The base frame of a 650 kg machine needs five rails across its width, 200 a year, and one design should serve in all five places. The posts and side rails that they join are 50 mm square and stand 797 mm apart. Seen from the rail's own axis, the two upper rails carry the deck at 25 mm above and take the ends of three 10 mm cable bars 16 below; of the three lower ones the middle rail carries a floor plate at 25 above, the front one two panel hooks at 300 either side of its middle, and the rear one a 4 mm service plate, which also reaches the upper rear rail. As the worst case, half the machine's weight, 3200 N, rests on the middle of one rail.

One length fits all five places, so the rail is a plain piece of S235 square tube, sawn to 797 mm and welded in. What it carries rests on its flat sides or is welded to them, and it needs no holes for screws.

The section is 50 x 50 x 3, as wide as the posts, so that the faces lie flush and the deck rests on posts and rails alike. With 3200 N at mid-span the moment is 3200 x 797 / 4 = 638 N·m. On about 7800 mm³ that is 82 MPa, roughly a third of the steel's yield point of 235 MPa, before the deck's own stiffness is counted.

A 3 mm vent in the middle of the underside lets hot air out while the ends are welded shut.

The part in build123d (millimetres):

```python
"""Base cross rail."""

from build123d import *

UP = (0, 0, 1)
RIGHT = (1, 0, 0)
BACK = (0, 1, 0)
CENTRE = [(0, 0)]


def both(half, middle=0):
    return (middle - half, middle + half)


HALF_WIDTH = 450
SHEET = 1.5
FRAME_X = HALF_WIDTH - SHEET
TUBE, TUBE_WALL, TUBE_VENT, TUBE_CORNER = 50, 3, 3, 1.5  # the corner's radius is in walls


def plane_at(way, level):
    return Plane.YZ.offset(level) if way[0] else Plane.XZ.offset(-level) if way[1] else Plane.XY.offset(level)


def pad(way, level, outline, length, mode=Mode.ADD):
    """Extrudes a polygon; a third number at a corner is its radius."""
    with BuildSketch(plane_at(way, level)) as sketch:
        Polygon(*[corner[:2] for corner in outline], align=None)
        for u, v, radius in [corner for corner in outline if len(corner) > 2 and corner[2]]:
            fillet(sketch.vertices().sort_by_distance((u, v, 0))[0], radius)
    extrude(sketch.sketch, amount=length, dir=way, mode=mode)


def block(xs, ys, zs, radius=0, way=UP, mode=Mode.ADD):
    """Extrudes a rectangle between limits; radius rounds the edges that run along way (UP, BACK or RIGHT)."""
    us, vs, span = (ys, zs, xs) if way[0] else (xs, zs, ys) if way[1] else (xs, ys, zs)
    pad(way, min(span), [(us[i], vs[j], radius) for i, j in ((0, 0), (1, 0), (1, 1), (0, 1))], abs(span[1] - span[0]), mode)


def boss(way, level, points, d, length, mode=Mode.ADD):
    with BuildSketch(plane_at(way, level)) as sketch:
        with Locations(*points):
            Circle(d / 2)
    extrude(sketch.sketch, amount=length, dir=way, mode=mode)


def drill(way, level, points, d, depth):
    boss(way, level, points, d, depth, Mode.SUBTRACT)


def square_tube(side, wall, span, way):
    """With a vent at half its length, for the welding."""
    for half, radius, mode in ((side / 2, TUBE_CORNER * wall, Mode.ADD), (side / 2 - wall, (TUBE_CORNER - 1) * wall, Mode.SUBTRACT)):
        block(*[span if along else both(half) for along in way], radius, way, mode)
    if way == UP:
        drill(BACK, -side / 2, [(0, sum(span) / 2)], TUBE_VENT, wall)
    else:
        drill(UP, -side / 2, CENTRE, TUBE_VENT, wall)


with BuildPart() as part:
    square_tube(TUBE, TUBE_WALL, both(FRAME_X - TUBE), RIGHT)

result = part.part
```
